- Level arm that carries a reading lamp's head from its elbow.
- Datum: the elbow's upright axis. The head's axis is parallel to it, 215 mm away.
- At the elbow it is welded to the side of an upright steel barrel, 17 mm across, with an 8 mm wire hole.
- At the head it enters a steel socket, 11.1 mm bore and 8 mm deep, whose floor is 205.5 mm from the datum. It is welded there too.
- A 4.2 mm flex runs inside and must lie slack.
- Worst load: a hand's 40 N down at the head, so 8.3 N m at the barrel's face.
- Painted black, indoor, 20,000 a year.

The socket asks for an 11 mm tube. With a 2 mm wall, its section modulus is 109 mm³, and 8.3 N m gives 76 MPa, far below the 355 MPa at which S355 yields. The 7 mm bore leaves the flex 2.8 mm of slack, so it can spread its twist along the arm.

The elbow end is coped to the 17 mm barrel, so the weld runs on a close joint all round. The other end stays square and goes to the socket's floor, 205.5 mm from the elbow's axis. That sets the length between the axes without a second cope to line up.

It is drawn tube, sawn, coped and welded in a jig that keeps both axes parallel.

CAD program (OpenSCAD, mm):

```openscad
// Outer arm.

$fn = 96;

OUTER_L = 215;
TUBE_D = 11;
TUBE_WALL = 2;
COLLAR_L = 10;
POST_D = 15;
SOCKET_L = 8;
BARREL_D = 17;
COLLAR_END = POST_D / 2 + COLLAR_L;  // the socket's mouth, from the head's axis
SOCKET_X = COLLAR_END - SOCKET_L;

length = OUTER_L - SOCKET_X;
eps = 0.01;

module barrel() {
    cylinder(d = BARREL_D, h = 2 * TUBE_D, center = true);
}

difference() {
    rotate([0, 90, 0])
        difference() {
            cylinder(d = TUBE_D, h = length);
            translate([0, 0, -eps])
                cylinder(d = TUBE_D - 2 * TUBE_WALL, h = length + 2 * eps);
        }
    barrel();
}
```
